- Closes a servo motor's rear; carries rear bearing, brake and encoder. 4,000 a year.
- Datum: frame joint; z rearward, x sideways, y up.
- Frame: bore 165.5, 8.5 deep; four M10 on 184 circle from 30°; 4 mm dowel at (22, 85).
- Bearing 62 × 16 from z 27, on a 2.8 wave washer: slides, never creeps; 1,390 N.
- Brake: Ø147.9, z 18–44, three M5 on 133 circle from 45°; Ø148 plates ahead; 58 N m. Its plug (z 24, y 69) is reached from above.
- Shaft: Ø20.
- Encoder: at z 56, two M2.5 on 70 circle, ±90°; screw heads stand 2.5 forward on 42 circle.
- Cover: bore 82, four M4 at (±46.5, ±29.5), z 56.
- Connector box: seat y 89.5; M3 at x ±17, z 6 and 36.
- Room: 180 square, clear of M12 heads on 200 circle, 45°.
- Coolant, IP67.

Seats on both sides of one wall, fins and bosses suit a die casting, and 4,000 a year carries the die. A380 is cast with 0.6 mm of stock, then turned from both sides about one axis.

The bearing boss stands inside the brake, which keeps the housing to 56 mm between its joint faces. The wall behind the brake is 5 mm thick. The bearing's bore is 62.02 mm, so the ring slides. A groove 1.7 mm deep takes an O-ring of 2 mm cord that grips the ring against creep.

The front spigot has its own O-ring groove. A 63 mm recess, 4.5 mm deep, clears the encoder's screw heads.

The bolt bosses are hollowed from the joint face to walls of about 3 mm, and a well lightens the block under the box's seat; solid, both would cast porous. A 22 mm hole in that seat lets a finger reach the brake's plug.

The part in CadQuery (millimetres):

```python
"""Brake housing."""

import math
import cadquery as cq

STOCK = 0.6  # machining stock on the die castings
LEAD_IN = 0.5
PLAY = 0.04  # off the diameter of a spigot
TAP_DRILL = {2.5: 2.05, 3: 2.5, 4: 3.3, 5: 4.2, 6: 5.0, 10: 8.5, 12: 10.2}
PITCH = {2.5: 0.45, 3: 0.5, 4: 0.7, 5: 0.8, 6: 1.0, 10: 1.5, 12: 1.75}
CLEARANCE = {2.5: 2.9, 3: 3.4, 4: 4.5, 5: 5.5, 6: 6.6, 10: 11}
GLAND_DEPTH = 1.55
GLAND_WIDTH = 2.7
GLAND_LAND = 2.2
SPIGOT_LENGTH, COVER_SPIGOT = 8, 6
FLANGE = 180
BOLT_CIRCLE = 184
BOLT_ANGLE = 30
FRAME_END = 113
FRAME_FLAT = 89.5
FRAME_ROUND = 87
FRAME_REAR_BORE = 165.5
LEAD_HOLE = 22
DOWEL = 4
DOWEL_PLACE = (22, 85)
REAR_BEARING, REAR_BEARING_AT = (30, 62, 16), 140  # 6206
WAVE_WASHER = (52.3, 61.6, 0.7, 2.8)  # bore, outside, sheet, working height (5.5 free)
HOUSING_LENGTH, HOUSING_PLATE, HOUSING_BLOCK = 56, 3, 56.3
BARREL = (85.3, 83.3, 80, 79.3)  # radii: at the plate, before and behind the step, at the rear
BOSS_LENGTH, BOSS_WIDTH = 40, 25
HOUSING_FINS, HOUSING_FIN = [7.4 * k - 16 for k in range(10)], (3.4, 31)  # their places; thickness and length
FIN_TIP, FIN_CIRCLE = 89.7, 95  # the outer ones are lower, and end on a circle
PAD_WIDTH, PAD_LENGTH, PAD_CUT = 52, 41, 80
BOSS_WALL, BOSS_END, BOSS_LAND = 3.2, 7, 83.6  # the bolts' bosses are hollow from the joint face, outside the spigot's land
BOSS_HOLLOWS = {0: 27.5, 90: 18.6, 180: 18.6, 270: 18.6}  # their widths: the first reaches under the box's seat
PAD_WELL, WELL_MOUTH = ((27, 32), (12, 22.5, 24.3), (82.5, 79.5)), 91.5  # a cross-shaped well under the box, between its screws: its middle, its arms, their floors
HOUSING_ROOM, HOUSING_FLOOR, BEARING_BOSS, NECK_HOLE = 157, 51, 72, 22
HOUSING_RECESS, ENCODER_SEAT = (63, 4.5), 76  # room in front of the encoder, and round it
CREEP_GROOVE = (1.7, 2.6)  # depth and width: an O-ring in it keeps the sliding bearing from turning in its seat
BRAKE = 148
BRAKE_LENGTH = 26
BRAKE_AT = 131
BRAKE_CIRCLE = 133
BRAKE_SCREW_ANGLE = 45
BRAKE_SINK = 10
BRAKE_SINK_DEPTH = 6.2
COUPLING_CIRCLES = (42, 70)
ENCODER_THREAD = 6.3
COVER_BORE = 82
COVER_SCREW = (46.5, 29.5)
COVER_THREAD = 7.2
POWER = (89, 41.3, 31.8, 34.9, 19, 2.4, 31.7)  # MS3102A22-22P
HOLD = (137, 25.4, 18.3, 15.9, 14.3, 2, 15.8)  # MS3102A10SL-3P
BOX_SCREWS = [(x, y) for x in (30, 60) for y in (-17, 17)]
BOX_THREAD = 10


def polar(radius, angle):
    return (radius * math.cos(math.radians(angle)), radius * math.sin(math.radians(angle)))


def circle_of(diameter, count, first):
    return [polar(diameter / 2, first + k * 360 / count) for k in range(count)]


BOLTS = circle_of(BOLT_CIRCLE, 4, BOLT_ANGLE)
BRAKE_SCREWS = circle_of(BRAKE_CIRCLE, 3, BRAKE_SCREW_ANGLE)
COUPLING_OUTER = circle_of(COUPLING_CIRCLES[1], 2, 90)
COVER_SCREWS = [(u * COVER_SCREW[0], v * COVER_SCREW[1]) for u in (-1, 1) for v in (-1, 1)]


def turned(corners):
    """A half section (radius, z), revolved about z, rounded where a corner is (radius, z, rounding)."""
    sketch = cq.Sketch().polygon([c[:2] for c in [*corners, corners[0]]])
    for u, v, rounding in [c for c in corners if len(c) > 2]:
        sketch = sketch.vertices(cq.NearestToPointSelector((u, v, 0))).fillet(rounding).reset()
    return cq.Workplane("XZ").placeSketch(sketch).revolve(360, (0, 0, 0), (0, 1, 0))


def rounded(width, length, radius, places=((0, 0),)):
    """Rectangles with rounded corners, centred on their places."""
    return cq.Sketch().push(places).rect(width, length).reset().vertices().fillet(radius).reset()


def about_z(body, angle):
    return body.rotate((0, 0, 0), (0, 0, 1), angle)


def drill_depth(size, thread):
    """Depth of the tap drill's full diameter under a blind thread."""
    return thread + 2 * PITCH[size]


def tapped(size, thread):
    """A blind tapped hole, from z = 0 down."""
    core, deep = TAP_DRILL[size] / 2, drill_depth(size, thread)
    return turned([(0, 0), (size / 2, 0), (size / 2, -thread), (core, -thread), (core, -deep), (0, -deep - core * math.tan(math.radians(20)))])


def spigot(bore, foot, way):
    """The turned outline of a spigot with its O-ring groove, from its foot to its tip."""
    r, root = (bore - PLAY) / 2, bore / 2 - GLAND_DEPTH
    steps = [(r, 0), (r, GLAND_LAND), (root, GLAND_LAND), (root, GLAND_LAND + GLAND_WIDTH), (r, GLAND_LAND + GLAND_WIDTH), (r, SPIGOT_LENGTH - 1), (r - LEAD_IN, SPIGOT_LENGTH)]
    return [(radius, foot + way * z) for radius, z in steps]


BRAKE_SEAT = BRAKE_AT + BRAKE_LENGTH - FRAME_END
BEARING_MOUTH = REAR_BEARING_AT - FRAME_END
BEARING_FLOOR = BEARING_MOUTH + REAR_BEARING[2] + WAVE_WASHER[3]
CREEP_RING_AT = REAR_BEARING_AT + REAR_BEARING[2] / 2
HOUSING_BOX_HOLES = [(x + POWER[0] - FRAME_END, y) for x, y in BOX_SCREWS]  # (z, x)
WELL_PLACE = (0, WELL_MOUTH, sum(z for z, _ in HOUSING_BOX_HOLES) / 4)


def housing_fins(first=-FLANGE):
    """The fins of one side, from that place on; their ends slope down to the barrel."""
    thick, length = HOUSING_FIN
    fins = cq.Workplane()
    for x in [x for x in HOUSING_FINS if x > first]:
        root, tip = math.sqrt((BARREL[2] + 1) ** 2 - (abs(x) + thick / 2) ** 2), min(FIN_TIP, math.sqrt(FIN_CIRCLE**2 - x**2))
        fin = cq.Workplane(origin=(x, tip - 15, 0)).placeSketch(rounded(thick, 30, 1.4)).extrude(BOSS_LENGTH, taper=1)
        end = (
            cq.Workplane("YZ")
            .polyline([(0, 0), (tip, 0), (tip, length), (root, BOSS_LENGTH - 1.5), (0, BOSS_LENGTH - 1.5)])
            .close()
            .extrude(FLANGE / 2, both=True)
        )
        fins = fins.union(fin.intersect(end))
    return fins


def boss_hollow(width):
    left, top, height = BOSS_WALL + 0.3 - HOUSING_BLOCK, FLANGE / 2 - 0.3 - BOSS_WALL, FLANGE / 4
    mouth = (
        cq.Sketch()
        .push([(left + width / 2, top - height / 2)])
        .rect(width, height)
        .reset()
        .circle(BOSS_LAND, mode="s")
        .vertices()
        .fillet(1.6)
        .reset()
    )
    return cq.Workplane(origin=(0, 0, -STOCK)).placeSketch(mouth).extrude(BOSS_LENGTH - BOSS_END + STOCK, taper=1.3)


def pad_well():
    """From its mouth to its floors"""
    middle, (near, far, length), floors = PAD_WELL
    centre = (near + far) / 2
    arms = rounded(far - near, length, 1.2, [(-centre, 0), (centre, 0)])
    well = cq.Workplane("XZ", origin=WELL_PLACE).placeSketch(rounded(*middle, 2)).extrude(WELL_MOUTH - floors[0], taper=3)
    return well.union(cq.Workplane("XZ", origin=WELL_PLACE).placeSketch(arms).extrude(WELL_MOUTH - floors[1], taper=3))


def housing_casting():
    front, rear = -STOCK, HOUSING_LENGTH + STOCK
    tip, end, ring, room = front - SPIGOT_LENGTH, rear + COVER_SPIGOT, FRAME_REAR_BORE / 2 + STOCK, HOUSING_ROOM / 2
    casting = cq.Workplane()
    for width, length in ((FLANGE, 2 * HOUSING_BLOCK), (2 * HOUSING_BLOCK, FLANGE)):
        casting = casting.union(cq.Workplane(origin=(0, 0, front)).placeSketch(rounded(width, length, 2)).extrude(HOUSING_PLATE - front, taper=3))
    casting = casting.union(turned([
        (0, tip), (ring - 0.2, tip), (ring + 0.1, front), (FRAME_ROUND + 0.3, front), (FRAME_ROUND, HOUSING_PLATE - 0.5),
        (BARREL[0], HOUSING_PLATE + 2), (BARREL[1], BOSS_LENGTH - 1, 3), (BARREL[2], BOSS_LENGTH + 3, 2),
        (BARREL[3], rear, 3), (COVER_BORE / 2 + STOCK + 0.1, rear), (COVER_BORE / 2 + STOCK - 0.2, end), (0, end),
    ]))
    boss = (
        cq.Workplane(origin=(-HOUSING_BLOCK + 0.3 + BOSS_WIDTH / 2, FLANGE / 2 - 17.3, front))
        .placeSketch(rounded(BOSS_WIDTH, 34, 3))
        .extrude(BOSS_LENGTH - front, taper=1)
        .faces(">Z")
        .edges()
        .fillet(1.5)
    )
    for quarter in range(0, 360, 90):
        casting = casting.union(about_z(boss, quarter))
    fins = housing_fins()
    for quarter in (90, 180, 270):
        casting = casting.union(about_z(fins, quarter))
    casting = casting.union(housing_fins(PAD_WIDTH / 2 + HOUSING_FIN[0]))
    # seat of the connector box
    casting = casting.union(
        cq.Workplane(origin=(PAD_WIDTH / 2 - (PAD_WIDTH + 7) / 2, FRAME_FLAT - 8.8, front))
        .placeSketch(rounded(PAD_WIDTH + 7, 20, 1.5))
        .extrude(PAD_LENGTH - front, taper=1)
    )
    # room for the brake round the bearing's boss, and for the encoder's coupling
    boss, seat, neck, pilot = BEARING_BOSS / 2, REAR_BEARING[1] / 2 - STOCK, NECK_HOLE / 2 - STOCK, BRAKE / 2 - STOCK
    recess, floor = HOUSING_RECESS[0] / 2, HOUSING_LENGTH - HOUSING_RECESS[1]
    casting = casting.cut(turned([
        (0, tip), (room, tip), (room - 1.3, BRAKE_SEAT - 8), (pilot + 0.2, BRAKE_SEAT - 5), (pilot - 0.4, HOUSING_FLOOR, 2),
        (boss + 0.9, HOUSING_FLOOR, 2), (boss, BEARING_MOUTH - STOCK),
        (seat + 0.2, BEARING_MOUTH - STOCK), (seat - 0.6, BEARING_FLOOR - STOCK, 1), (neck + 0.2, BEARING_FLOOR - STOCK),
        (neck - 0.3, floor), (recess - 0.4, floor, 1), (recess, rear),
        (ENCODER_SEAT / 2 - STOCK - 0.2, rear), (ENCODER_SEAT / 2 - STOCK + 0.3, end), (0, end),
    ]))
    for spots, radius, top in ((BRAKE_SCREWS, 8.5, BRAKE_SEAT - STOCK), (COVER_SCREWS, 5, BRAKE_SEAT + 1.5), (COUPLING_OUTER, 3.8, BEARING_FLOOR + 1)):
        for x, y in spots:
            pillar = cq.Solid.makeCone(radius - 0.4, radius, HOUSING_FLOOR + 0.3 - top, cq.Vector(x, y, top))
            casting = casting.union(cq.Workplane(obj=pillar))
    for quarter, width in BOSS_HOLLOWS.items():
        casting = casting.cut(about_z(boss_hollow(width), quarter))
    return casting.cut(pad_well())


HOUSING_SPIGOT = spigot(FRAME_REAR_BORE, 0, -1)
HOUSING_TAIL = [((COVER_BORE - PLAY) / 2 - less, HOUSING_LENGTH + z) for less, z in ((0, 0), (0, COVER_SPIGOT - 1), (LEAD_IN, COVER_SPIGOT))]  # a plain pilot
HOUSING_ENCODER_SEAT = [(ENCODER_SEAT / 2 + LEAD_IN, HOUSING_LENGTH + COVER_SPIGOT), (ENCODER_SEAT / 2, HOUSING_LENGTH + COVER_SPIGOT - LEAD_IN), (ENCODER_SEAT / 2, HOUSING_LENGTH)]
HOUSING_BRAKE_SEAT = [(BRAKE / 2, BRAKE_SEAT), (57, BRAKE_SEAT)]
HOUSING_BEARING_SEAT = [(REAR_BEARING[1] / 2 + LEAD_IN, BEARING_MOUTH), (REAR_BEARING[1] / 2 + 0.01, BEARING_MOUTH + 1), (REAR_BEARING[1] / 2 + 0.01, BEARING_FLOOR), (NECK_HOLE / 2, BEARING_FLOOR), (NECK_HOLE / 2, HOUSING_LENGTH)]
DOWEL_DEPTH = 5

end = HOUSING_LENGTH + COVER_SPIGOT
rear_face = cq.Workplane(origin=(0, 0, HOUSING_LENGTH))
housing = (
    housing_casting()
    .cut(turned([(FLANGE, 0), *HOUSING_SPIGOT, (0, -SPIGOT_LENGTH), (0, -10), (FLANGE, -10)]))
    .cut(turned([(0, 0), (BRAKE / 2, 0), *HOUSING_BRAKE_SEAT, (57, BEARING_MOUTH), *HOUSING_BEARING_SEAT, (0, HOUSING_LENGTH)]))
    .cut(
        cq.Workplane(origin=(0, 0, CREEP_RING_AT - FRAME_END - CREEP_GROOVE[1] / 2))
        .circle(REAR_BEARING[1] / 2 + CREEP_GROOVE[0])
        .extrude(CREEP_GROOVE[1])
    )
    .cut(turned([(FLANGE, HOUSING_LENGTH), *HOUSING_TAIL, *HOUSING_ENCODER_SEAT, (0, HOUSING_LENGTH), (0, end + 5), (FLANGE, end + 5)]))
    .cut(cq.Workplane(origin=(0, FRAME_FLAT + 5, 0)).box(PAD_CUT, 10, 4 * HOUSING_LENGTH))
)
housing = housing.copyWorkplane(rear_face).pushPoints(BOLTS).hole(CLEARANCE[10])
housing = housing.copyWorkplane(rear_face).pushPoints(BRAKE_SCREWS).cboreHole(CLEARANCE[5], BRAKE_SINK, BRAKE_SINK_DEPTH, 15)
for x, y in COVER_SCREWS:
    housing = housing.cut(tapped(4, COVER_THREAD).translate((x, y, HOUSING_LENGTH)))
for x, y in COUPLING_OUTER:
    housing = housing.cut(tapped(2.5, ENCODER_THREAD).translate((x, y, HOUSING_LENGTH)))
for z, x in HOUSING_BOX_HOLES:
    housing = housing.cut(tapped(3, BOX_THREAD).rotate((0, 0, 0), (1, 0, 0), -90).translate((x, FRAME_FLAT, z)))
# a finger reaches the brake's plug through it
housing = housing.cut(cq.Workplane("ZX", origin=(0, FRAME_FLAT, HOLD[0] - FRAME_END)).circle(LEAD_HOLE / 2).extrude(-15))
housing = housing.cut(cq.Workplane("XY").center(*DOWEL_PLACE).circle((DOWEL + 0.1) / 2).extrude(DOWEL_DEPTH))

result = housing
```
